When a robot's shoulder or elbow overruns its range, a finger on the lower arm meets a cast lug. The finger should be the piece that suffers.

- It sits in a bore of the iron arm, 22 mm across and 28 mm deep, and must not work loose.
- A urethane sleeve, 19 mm bore, 30 mm outside and 36 mm long, is pushed over the finger.
- The lug meets the sleeve from about 17 mm off the arm's face outward at the shoulder, and from about 22 mm at the elbow. There is room for 40 mm of finger.
- It must still stand after the drive pushes at its peak: 15.7 kN, centred about 27 mm from the face.
- In a crash at full speed it must bend before the force reaches 40 kN, without snapping.
- A bent one is replaced on site.
- Two per robot, 600 a year.

The pin has to be strong enough for the drive and weak enough for the casting, so the steel must yield early and stretch far. S355 does; a hardened pin would pass the blow on or snap.

The finger is 20 mm thick and 38 mm long. The drive's peak bends it with 15.7 kN × 27 mm = 420 N m. A 20 mm round hinges at about 20³/6 × 345 MPa = 460 N m, so its skin yields but it stands. As it bends, the load moves in to the lug's near edge, 17 mm off the face at the shoulder. At 500 MPa it then gives way at 1333 × 500 / 17 = 39 kN, only just under 40 kN. S355 may be as strong as 630 MPa, which would take 49 kN, so the bar must be hot-rolled, with a certificate that shows a tensile strength of 510 MPa at most.

The shank is 22.03 mm, a press fit in the bore, set with retaining compound, and 28 mm long. The small step at the arm's face has a 0.8 mm radius in its corner, where bending is greatest. The pin is turned from bar, and only the shank is ground. It has no puller thread, so removing a bent one on site is still to be tested. The bore is blind and the press fit alone holds some 20 kN, so the way to try is to saw the finger off at the arm's face, drill and tap the stub M12, heat the iron round it to soften the compound, and draw the stub with a screw and a bridge. That takes about 250 °C, and the plastic conduit with the elbow's and wrist's leads runs some 5 mm behind the iron at the bore's end. So the robot is first switched off, and the conduit unclamped, drawn aside and covered with a heat shield.

The model, in FreeCAD:

```python
"""Arm stop pin. The arm's face is z = 0: the finger points to -z, and the shank goes into the arm toward +z."""

import math
import FreeCAD as App
import Part
from FreeCAD import Vector

TIGHT = 0.03

STOP_SHANK = 22
STOP_GRIP = 28
STOP_D = 20
STOP_OUT = 38
CHAMFER = 1
ROUND = 0.8

finger_r = STOP_D / 2
shank_r = (STOP_SHANK + TIGHT) / 2

# Half section in the XZ plane
finger = Part.makePolygon([
    Vector(0, 0, STOP_GRIP),
    Vector(0, 0, -STOP_OUT),
    Vector(finger_r - CHAMFER, 0, -STOP_OUT),
    Vector(finger_r, 0, -STOP_OUT + CHAMFER),
    Vector(finger_r, 0, -ROUND),
])
mid = ROUND * (1 - math.sqrt(0.5))
root = Part.Arc(
    Vector(finger_r, 0, -ROUND),
    Vector(finger_r + mid, 0, -mid),
    Vector(finger_r + ROUND, 0, 0),
).toShape()
shank = Part.makePolygon([
    Vector(finger_r + ROUND, 0, 0),
    Vector(shank_r, 0, 0),
    Vector(shank_r, 0, STOP_GRIP - CHAMFER),
    Vector(shank_r - CHAMFER, 0, STOP_GRIP),
    Vector(0, 0, STOP_GRIP),
])
profile = Part.Face(Part.Wire(finger.Edges + [root] + shank.Edges))

result = profile.revolve(Vector(0, 0, 0), Vector(0, 0, 1), 360)
Part.show(result)
```
